A robot's 18 kg battery slides into its chassis between two rails, which guide it and hold it in place. Heights are from the chassis floor, lengths from the battery's rear face.

- The battery is 236 mm wide and 470 mm long. It needs about 1 mm of play on each side.
- 20 mm lies between the battery's side and the chassis wall.
- The 3 mm floor has 5.5 mm holes at 40, 235 and 430 mm, 7 mm out from the battery's side.
- On that same line, a 3 mm ear on the battery's rear takes an M6 screw 12 mm up. The ear must seat at length 0.
- A stop plate stands across the front at 470 mm, with holes for M5 at heights of 6 and 18 mm on that line.
- Sideways jolts reach 530 N.
- Left and right are needed, 40 a year in all.

Everything this rail meets is flat, so a length of 12 x 25 mm 6061-T6 bar does the job: milled down to 24 mm high, sawn to 470 mm and tapped in a jig. Its two ends are then the seats for the battery's ear and the stop plate.

The 12 mm thickness leaves 1 mm to the battery and 7 mm to the chassis wall. All threads lie in the middle of the thickness, so one piece serves left and right. Three M5 threads from below are 11 mm deep. The rear end has one M6, 15 mm deep, and the front end two M5, 14 mm deep. An M5 thread leaves 3.5 mm of metal on each side.

A 530 N jolt at the top edge tips the rail about its foot: 530 x 24 / 6 = 2,120 N, or about 710 N for each of the three floor screws.

The model, in FreeCAD:

```python
"""Battery rail. Drawn along the chassis (x) and up from the floor (y); the battery's rear face is at x = -150."""

import FreeCAD as App
import Part
from FreeCAD import Vector

PITCH = {2: 0.4, 2.5: 0.45, 3: 0.5, 4: 0.7, 5: 0.8, 6: 1.0, 8: 1.25, 10: 1.5}
BATTERY = (236, 470, 94)
BATTERY_Y = 85
RAIL_T = 12
RAIL_H = 24
RAIL_SCREWS_Y = (-110, 85, 280)
RAIL_Y = (BATTERY_Y - BATTERY[1] / 2, BATTERY_Y + BATTERY[1] / 2)
DOCK_SCREWS_Z = (6, 18)
X = Vector(1, 0, 0)
Y = Vector(0, 1, 0)


def drill(shape, places, way, d, depth):
    """Holes from places on a face; way points out of the material."""
    return shape.cut([Part.makeCylinder(d / 2, depth, place, -way) for place in places])


def tap(shape, places, way, m, depth):
    """Blind threads, with the core hole three pitches deeper."""
    shape = drill(shape, places, way, m, depth)
    return drill(shape, places, way, m - PITCH[m], depth + 3 * PITCH[m])


rail = Part.makeBox(RAIL_Y[1] - RAIL_Y[0], RAIL_H, RAIL_T, Vector(RAIL_Y[0], 0, 0))
rail = tap(rail, [Vector(y, 0, RAIL_T / 2) for y in RAIL_SCREWS_Y], -Y, 5, 11)
rail = tap(rail, [Vector(RAIL_Y[0], RAIL_H / 2, RAIL_T / 2)], -X, 6, 15)
rail = tap(rail, [Vector(RAIL_Y[1], z, RAIL_T / 2) for z in DOCK_SCREWS_Z], X, 5, 14)

result = rail
Part.show(result)
```
